Design the end plug that guides and seals the rod of a scooter damper; 20,000 are needed a year. Measure from its outer face, which lies flush with the cylinder's end.
- Cylinder: M24 x 1 thread, shoulder at 7.5 mm, then a 20 mm bore.
- Rod: 9.94 mm, sliding 15 mm.
- Bought parts to house: wiper 10 x 14 x 3 at the outer face; rod O-ring, 2 mm cord, with a 1 mm back-up ring outside it; guide bush 10 x 12 x 6; bore O-ring 17.5 x 1.5 with a 1 mm back-up ring outside it.
- A soft ring, 15 mm inside and 4.4 mm thick, sits on the inner face. At full extension a 19 mm steel plate rests 18 mm from the datum and squeezes the ring by 0.4 mm. After 0.6 mm more the plate must meet metal.
- Loads: 200 bar inside; 6,000 N from the plate; about 3,500 N from a 22.5 mm rubber stop on the outer face.

The rod seal and guide must share one axis, so the head is turned from 6061-T6 bar with those seats cut in one chucking.

The inner face lies at 14 mm, which leaves the soft ring 4 mm under the plate. A boss 14.5 mm across fits inside that ring and ends at 17.4 mm, so the plate meets it after 0.6 mm.

The bore O-ring's groove is 3 mm wide: 2 mm for the ring and 1 mm for its back-up. Its 17.6 mm root squeezes the cord by 20% and leaves 2.8 mm of wall over the guide bush. The spigot is 19.9 mm, and that small gap is what the back-up ring covers. The rod seal's groove, 13.3 mm across and 3.5 mm wide, squeezes its cord by about 16%.

Nothing may stand out where the rubber stop lands, so four 2.5 mm blind holes take a pin spanner for tightening.

The part in CadQuery (millimetres):

```python
"""Seal head."""

import cadquery as cq

EDGE = 0.3  # broken edges
BORE = 20
HEAD_D = 24
HEAD_SEAT = 7.5
HEAD_L = 14
HEAD_BORE, HEAD_RING_AT = 10.1, 9.5
WIPER_D, WIPER_L = 14, 3
SEAL_GROOVE_D = 13.3
SEAL_GROOVE_W = 3.5
SEAL_AT = 4
BACK_UP_T = 1
GUIDE_D, GUIDE_L = 12, 6
SPANNER_HOLES, SPANNER_D, SPANNER_L, SPANNER_PCD = 4, 2.5, 3, 18.5
GROOVE_D = 17.6
GROOVE_W = 2
HEAD_GROOVE_W = BACK_UP_T + GROOVE_W  # the head's O-ring has a back-up ring on its outer side
CUSHION_T = 4.4
CUSHION_SQUEEZE = 0.4
BOSS_D, BOSS_GAP = 14.5, 0.6  # a hard top-out ends on the head's boss
BOSS_TO = HEAD_L + CUSHION_T - CUSHION_SQUEEZE - BOSS_GAP
PLUG_D = BORE - 0.1  # of the head's spigot


def land(d, z0, z1, first=0, last=0):
    """A stretch of outline at one diameter, with a chamfer at either end (negative in a bore)."""
    start = [(d - 2 * first, z0), (d, z0 + abs(first))] if first else [(d, z0)]
    return start + ([(d, z1 - abs(last)), (d - 2 * last, z1)] if last else [(d, z1)])


HEAD_OUTSIDE = land(HEAD_D, 0, HEAD_SEAT, 0.7, 0.7) + land(PLUG_D, HEAD_SEAT, HEAD_L, 0, EDGE) + land(BOSS_D, HEAD_L, BOSS_TO)
WIPER_SEAT = land(WIPER_D, 0, WIPER_L, -EDGE)
GUIDE_SEAT = land(HEAD_BORE, WIPER_L, HEAD_L - GUIDE_L) + land(GUIDE_D, HEAD_L - GUIDE_L, BOSS_TO, 0, -0.2)

outline = HEAD_OUTSIDE + (WIPER_SEAT + GUIDE_SEAT)[::-1]
head = (
    cq.Workplane("XZ")
    .polyline([(d / 2, z) for d, z in outline])
    .close()
    .revolve(360, (0, 0), (0, 1))
)

ring_groove = (
    cq.Workplane("XY", origin=(0, 0, HEAD_RING_AT))
    .circle(BORE / 2)
    .circle(GROOVE_D / 2)
    .extrude(HEAD_GROOVE_W)
)
seal_groove = (
    cq.Workplane("XY", origin=(0, 0, SEAL_AT))
    .circle(SEAL_GROOVE_D / 2)
    .extrude(SEAL_GROOVE_W)
)
spanner_holes = (  # for a pin spanner
    cq.Workplane("XY")
    .polarArray(SPANNER_PCD / 2, 0, 360, SPANNER_HOLES)
    .circle(SPANNER_D / 2)
    .extrude(SPANNER_L)
)

result = head.cut(ring_groove).cut(seal_groove).cut(spanner_holes)
```
